Design the roof over the top contact of an outdoor fuse cutout. It also carries the contact's coil spring. All positions run outward from the M10 bolt that clamps it. A 5 mm rivet sits at 23 mm, and the spring's centre at 113 mm. The spring is 23 mm outside and 17.4 mm inside, and pushes up on the roof with as much as 160 N. Below lies a contact strip 36 mm wide, clamped by the same bolt and rivet, which turns upward 22 mm behind the bolt. Outward it slopes down to carry the spring's lower end, 31 mm below the roof with the fuse in and 36.5 mm with it out, and it ends at 158 mm. A terminal plate is clamped on top. Rain and ice must be kept off spring and contact.

The spring works on a long arm: 160 N × 90 mm from the rivet is 14.4 N m. A flat strip 50 mm wide and 1.52 mm thick would see about 750 MPa and fold up. With its sides turned down to a depth of 24 mm, the same sheet sees about 30 MPa. The sides leave 5.5 mm free on each side of the contact. If they were 24 mm deep all along, they would end 8.5 mm above it at the spring, and a roof 158 mm long would let its tip stick out 15 mm, so driven rain would reach it. The sides are therefore 42 mm deep from 50 mm outward and the roof is 175 mm long; nearer the bolt the sides stay 24 mm deep, to keep away from the insulator's top shed. The deep sides end 9.5 mm below the spring's lower end with the fuse in and 4 mm below it with the fuse out, and the roof ends 2 mm past the contact's tip. That covers spring and contact from above and from both sides, with the fuse in or out; the front must stay open for the fuse to swing in, so rain driven from there can still reach them. The fuse's cap is 27.5 mm wide and fits between the sides with 9.7 mm free on each side.

It is stainless 304, stamped in a progressive die and passivated, so it needs no paint. The roof is 175 mm long and starts 15 mm behind the bolt, clear of the contact's upward bend.

A pressed boss, 3.5 mm high and 17 mm across at its base, sits inside the spring's end coil and keeps it in place without another part. Corners are rounded to 7 mm. The holes are 11 mm for the bolt and 5.1 mm for the rivet.

The model, in CadQuery:

```python
"""Hood. The origin is the middle of the roof's width and thickness, 64 mm outward from the bolt; z runs outward, x down."""

from math import cos, radians, sin
import cadquery as cq


def turned(point, angle, about=(0, 0)):
    """A point (x, z) given from `about`, after turning by `angle` degrees from z toward x."""
    c, s = cos(radians(angle)), sin(radians(angle))
    return about[0] + point[0] * c + point[1] * s, about[1] - point[0] * s + point[1] * c


SOCKET_X = 240
INSERT_T = 12
BOLT_Z, BOLT_HOLE = 87, 11
BLADE_KNEE = 66
BLADE_L = 70
TILT = 20
BLADE_TIP = turned((0, BLADE_L), TILT, (0, BLADE_KNEE))
AXIS_Z = BLADE_TIP[1]
TUBE_Z = AXIS_Z + 200
TOP = (-SOCKET_X - INSERT_T / 2, AXIS_Z + BOLT_Z)  # the clamping bolt's place in the whole cutout
SEAT_Z, BOSS_D, BOSS_H = TUBE_Z - TOP[1], 10, 3.5  # the spring's centre from the bolt; the boss's narrow end and height
HOOD_T, HOOD_W, HOOD_H, HOOD_L, HOOD_R, HOOD_CORNER, HOOD_Z = 1.52, 50, 24, 175, 3, 7, 64
HOOD_START, DEEP_START, DEEP_H = -15, 50, 42  # where roof and deep sides start, from the bolt, and the deep sides' depth
TOP_RIVET_Z = 23
RIVET_HOLE = 5.1


def block(x, width, radius):
    """A block from x toward the open side, its two long edges at x rounded."""
    return (
        cq.Workplane("XY", origin=(x, 0, HOOD_START - HOOD_Z))
        .box(DEEP_H, width, HOOD_L, centered=(False, True, False))
        .edges("|Z and <X")
        .fillet(radius)
    )


def boss(x):
    """The spring boss's cone, with its wide end at x."""
    return cq.Workplane(obj=cq.Solid.makeCone(
        BOSS_D / 2 + BOSS_H, BOSS_D / 2, BOSS_H,
        pnt=cq.Vector(x, 0, SEAT_Z - HOOD_Z), dir=cq.Vector(1, 0, 0),
    ))


# taken off the sides near the bolt, to keep away from the insulator's top shed
step = cq.Workplane("XY", origin=(HOOD_H - HOOD_T / 2, 0, HOOD_START - HOOD_Z)).box(
    DEEP_H, HOOD_W, DEEP_START - HOOD_START, centered=(False, True, False)
)

hood = (
    block(-HOOD_T / 2, HOOD_W, HOOD_R + HOOD_T)
    .cut(step)
    .edges("|Y exc <X")
    .fillet(HOOD_CORNER)
    .cut(block(HOOD_T / 2, HOOD_W - 2 * HOOD_T, HOOD_R))
)

# boss for the spring
hood = hood.union(boss(HOOD_T / 2)).cut(boss(-HOOD_T / 2))

for z, d in (0, BOLT_HOLE), (TOP_RIVET_Z, RIVET_HOLE):
    hood = hood.cut(
        cq.Workplane("YZ", origin=(0, 0, z - HOOD_Z)).circle(d / 2).extrude(HOOD_T, both=True)
    )

result = hood
```
